In a table tennis ball launcher, a slow wheel at the foot of a column pushes 40 mm balls up in a queue. Design the wheel that carries its fingers and stirring springs. Heights run forward from the column's back.

- It slides onto a gear's hub, 13.2 mm across and narrowing by 0.6° a side, with two flats 11.0 apart that start at height 25. A washer at 33.5 retains it.
- A fixed deck ends at 23.5. The chamber round the wheel is 103 mm across.
- Balls go round at a radius of 39 mm, their centres at height 32.
- Three finger cups, 19 mm outside and 15.4 inside, push them. Each is held by a 2.9 x 8 screw from the front, through a floor 1.3 thick whose underside is at 31.8.
- Three close-wound springs, 9 mm outside and of 1.1 mm wire, stand forward at a radius of 24 and must be free to bend.
- Stall torque is 1.1 N m; speed up to 26 rpm.
- 4,000 a year.

Acetal suits this wheel: it is tough, slides well against balls and holds tapping screws. It is moulded in one piece.

Three arms 14 mm wide and 2.5 thick run out to round pads at a radius of 39.5, so the fingers meet the balls on their own path and the wheel ends at 49, inside the chamber. Stalled, one ball can take 1.1 / 0.039 = 28 N. At the hub's edge that bends an arm with about 8 MPa, which is low.

On each pad a disc of 15.2 mm centres the finger cup and a boss takes its screw. Each spring is wound onto a 7.1 mm stud, while its free bore is 6.8, so the last coils grip. The stud holds full size for only 4 mm, so the spring can bend right above it. On the stud the coils open to 9.3 mm outside; two ribs, 2.5 mm high and 10.4 apart, pass them with 0.55 mm to spare on each side and stiffen the arm. The hub ends at 33.2, leaving 0.3 mm under the washer.

The model, in CadQuery:

```python
"""Pickup wheel."""

import math
import cadquery as cq

DRAFT, RIB_DRAFT = 1.0, 0.6
PILOT = 2.4
BOSS_D = 6.0
SHAFT_END = 33.5
HUB_D = 13
HUB_FLATS = 11
WHEEL_R, WHEEL_Z, WHEEL_T, WHEEL_HUB_R, ARM_W, ARM_RIB_H = 49, 25, 2.5, 17, 14, 2.5  # pickup wheel
FINGER_D, FINGER_H, FINGER_T, FINGER_FLOOR = 19, 8, 1.8, 1.3
STIR_R = 24
STIR_D = 9
STIR_WIRE = 1.1
STIR_GRIP = 0.15
STIR_HOLD, STIR_NOSE = 4, 2


def tan(angle):
    return math.tan(math.radians(angle))


def pilot(at, mouth, floor):
    """A cored hole for a 2.9 tapping screw."""
    depth = mouth - floor
    return cq.Solid.makeCone(PILOT / 2 - depth * tan(RIB_DRAFT), PILOT / 2, depth, cq.Vector(at[0], at[1], floor))


WHEEL_TOP = WHEEL_Z + WHEEL_T
FINGER_AT, FINGER_TOP = (WHEEL_R - FINGER_D / 2, 0), WHEEL_TOP + FINGER_H
FINGER_SEAT = FINGER_TOP - 2.4
STIR_AT, STIR_Z = (STIR_R, 0), WHEEL_TOP

base = cq.Workplane("XY", origin=(0, 0, WHEEL_Z))
top = cq.Workplane("XY", origin=(0, 0, WHEEL_TOP))

wheel = base.circle(WHEEL_HUB_R).extrude(WHEEL_T)
wheel = wheel.union(top.circle((HUB_D + 4.6) / 2).extrude(SHAFT_END - 0.3 - WHEEL_TOP, taper=DRAFT))

arm_start = 10
lobe = base.center((arm_start + FINGER_AT[0]) / 2, 0).rect(FINGER_AT[0] - arm_start, ARM_W).extrude(WHEEL_T)
lobe = lobe.union(base.center(*FINGER_AT).circle(FINGER_D / 2).extrude(WHEEL_T))

rib_start, rib_end = HUB_D / 2 - 2, FINGER_AT[0] - FINGER_D / 2 - 0.3
rib_in, rib_out = STIR_D / 2 + 0.7, ARM_W / 2
for side in (-1, 1):  # ribs pass the spring on either side
    lobe = lobe.union(
        top.center((rib_start + rib_end) / 2, side * (rib_in + rib_out) / 2)
        .rect(rib_end - rib_start, rib_out - rib_in)
        .extrude(ARM_RIB_H, taper=DRAFT)
    )

lobe = lobe.union(top.center(*FINGER_AT).circle(FINGER_D / 2 - FINGER_T - 0.1).extrude(1))  # centres the finger
lobe = lobe.union(
    top.center(*FINGER_AT).circle((BOSS_D + 0.2) / 2).extrude(FINGER_SEAT - FINGER_FLOOR - WHEEL_TOP, taper=DRAFT)
)
lobe = lobe.cut(cq.Workplane(obj=pilot(FINGER_AT, FINGER_SEAT - FINGER_FLOOR, WHEEL_Z)))

r = STIR_D / 2 - STIR_WIRE + STIR_GRIP  # a spring's last coils are wound onto this stud, and bite into it
stud = (
    cq.Workplane("XZ", origin=(*STIR_AT, STIR_Z))
    .polyline([(0, 0), (r, 0), (r, STIR_HOLD), (r - 0.8, STIR_HOLD + STIR_NOSE), (0, STIR_HOLD + STIR_NOSE)])
    .close()
    .revolve(360, (0, 0, 0), (0, 1, 0))
)
lobe = lobe.union(stud)
lobe = lobe.cut(base.center(*STIR_AT).circle(3 / 2).extrude(STIR_Z + STIR_HOLD - WHEEL_Z, taper=DRAFT))

for k in range(3):
    wheel = wheel.union(lobe.rotate((0, 0, 0), (0, 0, 1), 120 * k))

bore = (
    base.circle((HUB_D + 0.35) / 2)
    .extrude(SHAFT_END - WHEEL_Z, taper=RIB_DRAFT)
    .intersect(base.rect(2 * HUB_D, HUB_FLATS + 0.1).extrude(SHAFT_END - WHEEL_Z, taper=RIB_DRAFT))
)

result = wheel.cut(bore)
```
